- Closes the top of a CO2 incubator's case and ties its two sides together. 2,000 a year.
- Datum: x from the cabinet's middle, y forward from its rear face, z from the sides' upper edges.
- Steel sides: inner faces at x ±384. Their rear and front edges are turned inward as far as x ±357, and lie at y 1 to 2 and y 558 to 559, with an inside radius of 1 mm.
- Back panel: front face at y 1, upper edge at z −2.
- Front frame: rear face at y 559, upper edge at z −1. It is joined to the top.
- Polyurethane foam is poured in underneath later. It bonds to this part and backs it, and must not get into any thread.
- The roof of an inner jacket lies at z −56.7.
- A stacking plate needs two M5 threads from above, at x ±322, y 535.

The brief asks for a lid that joins two sides and a frame, and meets a back panel. I make it from one 1 mm galvanised sheet, laser cut and folded down on four edges. It is spot welded into the case and powder coated with it. The foam backs the large flat area, so the sheet needs no ribs.

The side flanges are 18 mm deep and lap the sides by 17 mm, which leaves room for spot welds. They stop at y 3.5 and 556.5, 0.5 mm clear of the sides' inside bends. At the four corners the roof stops there too, which leaves a slot 1.5 mm wide and 28 mm long beside each turned-in edge. These slots must be taped before the foam is poured, or it will come out through them.

The front and rear flanges are 28 mm deep. They lap the frame by 26 mm and the back panel by 25 mm. They end at x ±356, 1 mm short of the sides' turned-in edges. Both then lie in one plane, and frame and panel sit flat.

Two 6.4 mm holes take clinched M5 nuts with closed ends, which keep the foam out of the threads.

The model, in CadQuery:

```python
"""Top. z is measured from the floor; the sides' upper edges lie at z = 969."""

import cadquery as cq

T = 1
HALF = 385
DEPTH = 560
TOP = 970
RETURN, LAP = 28, 18  # flanges of the case
BLIND_NUT = {3: (4.2, 6.3, 9.6, 5.3), 4: (5.4, 7.9, 11.2, 7.1), 5: (6.4, 8.7, 11.2, 7.1)}  # by thread: hole, body, length, depth of thread
TOP_PLUGS = [(-322, 535), (322, 535)]  # in the nuts for the stacking plate


def rounded(axis, width, depth, height, r):
    """A block with its two upper edges along the axis rounded."""
    return (
        cq.Workplane("XY", origin=(0, DEPTH / 2, 0))
        .box(width, depth, height, centered=(True, True, False))
        .edges(f"|{axis} and >Z")
        .fillet(r)
    )


def folded(axis, width, depth, height, t):
    """Folded sheet, open below and at both ends; the inside radius is one thickness."""
    inside = (width - 2 * t, depth) if axis == "Y" else (width, depth - 2 * t)
    sheet = rounded(axis, width, depth, height, 2 * t).cut(rounded(axis, *inside, height - t, t))
    return sheet.translate((0, 0, TOP - height))


half, edge = HALF - T, HALF - RETURN - 1
top = folded("Y", 2 * half, DEPTH - 7, LAP, T)
top = top.union(folded("X", 2 * edge, DEPTH - 2 * T, RETURN, T))
top = top.cut(
    cq.Workplane("XY", origin=(0, 0, TOP - T))
    .pushPoints(TOP_PLUGS)
    .circle(BLIND_NUT[5][0] / 2)
    .extrude(T)
)

result = top
```
